To calibrate a pipette, a flat key with a 0.8 mm blade must shift the plunger's first stop by ±0.35 mm, steplessly and within ±60°, and the setting must stay put. Measured back from the frame's front face, a Ø4.3 bearing, narrowing to Ø4.1, runs 10.3 mm deep with a Ø5.8 × 1.4 pocket at its mouth for a 4 × 1 O-ring, and the stop sleeve's wall, with a slot 3.3 mm wide, lies from 10.4 to 11.6 mm; a spring presses the slot's end up against this part with 9.4 N. A frame shelf lies 4.3 mm below the axis, the handle's wall 3.8 mm in front of the face has an opening 4.2 mm wide and 7.2 mm high through which the part must not fall, and 20,000 are needed a year.

A pin set off the axis turns a key's rotation into a small lift. With a throw of 0.4 mm, ±60° gives 0.4 × sin 60° = ±0.35 mm.

The part is injection moulded in glass-filled PA6, stiff enough for a pin under constant load. The Ø2.8 pin stands 1.3 mm out of the journal and reaches through most of the sleeve's wall without entering the space inside. At about 0.74 mm of lever, 9.4 N bends it with 3 MPa.

The spring can turn the eccentric with at most 9.4 × 0.4 = 3.8 N mm. The O-ring, squeezed from 1 to 0.8 mm between the Ø4.2 journal and its pocket, brakes it.

Two wings, 9.7 mm over their ends, meet the frame's shelf at 60° either way, so the key cannot overturn the setting. The Ø5.2 head is wider than the 4.2 mm opening and stays captive. Its slot is 0.9 mm wide for the key.

The model, in FreeCAD:

```python
"""Calibration eccentric. Z = 0 is the frame's front face; +Z points forward, toward the key, and +Y up."""

import FreeCAD as App
import Part
from FreeCAD import Vector
from math import radians, sin, tan

DRAFT = 0.6
ROOM_TAPER = 0.52
PORT_Z = 139.8
LOW_SHELF_Z = 133
HIGH_SHELF_Z = 170.5
SHELF = 2.5
STOP_RING_D = 9
THROW, SWING, ECCENTRIC_D, ECCENTRIC_PIN_D, ECCENTRIC_Y, ECCENTRIC_HEAD_D = 0.4, 60, 4.2, 2.8, -15.4, 5.2


def column_r(z):
    return STOP_RING_D / 2 + 0.3 + (HIGH_SHELF_Z - z) * tan(radians(ROOM_TAPER))


def peg(z0, z1, d):
    """A drafted round piece of diameter d at z0, narrowing toward z1."""
    length = abs(z1 - z0)
    return Part.makeCone(d / 2, d / 2 - length * tan(radians(DRAFT)), length, Vector(0, 0, z0), Vector(0, 0, z1 - z0))


end, wing = -ECCENTRIC_Y - column_r(PORT_Z), 0.8
head = peg(0, 3.3, ECCENTRIC_HEAD_D)
stem = peg(0, 0.1 - end, ECCENTRIC_D)
pin = Part.makeCylinder(ECCENTRIC_PIN_D / 2, end + 1.2, Vector(THROW, 0, 0), Vector(0, 0, -1))

x = (PORT_Z - LOW_SHELF_Z - SHELF - wing) / sin(radians(SWING))
outline = Part.Wire([
    Part.LineSegment(Vector(-x, -wing, 0), Vector(x, -wing, 0)).toShape(),
    Part.Arc(Vector(x, -wing, 0), Vector(x + wing, 0, 0), Vector(x, wing, 0)).toShape(),
    Part.LineSegment(Vector(x, wing, 0), Vector(-x, wing, 0)).toShape(),
    Part.Arc(Vector(-x, wing, 0), Vector(-x - wing, 0, 0), Vector(-x, -wing, 0)).toShape(),
])
wings = Part.Face(outline).extrude(Vector(0, 0, 1.5))

eccentric = head.multiFuse([stem, pin, wings]).removeSplitter()
eccentric = eccentric.cut(Part.makeBox(0.9, 6, 3.2, Vector(-0.45, -3, 3.3 - 1.6)))

result = eccentric
Part.show(result)
```
